Behind this panel, below its lower edge, lie the battery and control board of a serving robot that draws 11 W on average, so it must come off easily and let warm air out. It closes the back of a body 240 mm wide, against the rear edges of two 15 mm plywood sides, with screws 112.5 mm either side of the centre at heights 152, 275 and 412 mm above the floor. Below it a switch plate ends at 135.5 mm. Above it a stop button's housing begins at 427 mm and must stay in place. A thin deck skin hangs down between the sides, flush with their edges, to 417 mm. Fingers must stay out. It bears only its own weight and handling. One is built a year.

A flat sheet held by six screws is the simplest door for something opened now and then. I laser-cut it from 1.5 mm white ABS, with no bends.

It runs from 136 to 425 mm. That leaves 0.5 mm above the switch plate and 2 mm below the stop button's housing, so it comes off alone. Its top laps the deck skin by 8 mm and hides that edge.

Air needs a way in and a way out, so there are two rows of twelve slots, centred 210 mm apart in height. Warm air leaves by the upper row and draws cool air through the lower one. Each slot is 30 mm long and 3 mm wide, too narrow for a finger; together they open about 2,100 mm². The 3.4 mm screw holes pass 2.9 mm screws with some play for the wooden sides.

CAD program (CadQuery, mm):

```python
"""Rear panel, drawn lying flat: y is the height above the floor, and x = 0 the body's centre."""

import cadquery as cq

SIDES = 1, -1
SKIN = 1.5
CLEAR_3 = 3.4
BODY_W = 240
FRAME_T = 15
FRAME_X = BODY_W / 2 - FRAME_T / 2
REAR_BOTTOM, REAR_TOP, REAR_SCREW_ZS, REAR_R = 136, 425, (152, 275, 412), 3
VENT_L, VENT_W, VENT_PITCH, VENT_COUNT, VENT_ZS = 30, 3, 9, 12, (175, 385)
REAR_SCREWS = [(side * FRAME_X, z) for side in SIDES for z in REAR_SCREW_ZS]
VENTS = [((i - (VENT_COUNT - 1) / 2) * VENT_PITCH, z) for z in VENT_ZS for i in range(VENT_COUNT)]

panel = (
    cq.Workplane("XY")
    .center(0, (REAR_BOTTOM + REAR_TOP) / 2)
    .rect(BODY_W, REAR_TOP - REAR_BOTTOM)
    .extrude(SKIN)
    .edges("|Z")
    .fillet(REAR_R)
    .faces(">Z")
    .workplane(origin=(0, 0, 0))
    .pushPoints(VENTS)
    .slot2D(VENT_L, VENT_W, 90)
    .cutThruAll()
    .faces(">Z")
    .workplane(origin=(0, 0, 0))
    .pushPoints(REAR_SCREWS)
    .hole(CLEAR_3)
)

result = panel
```
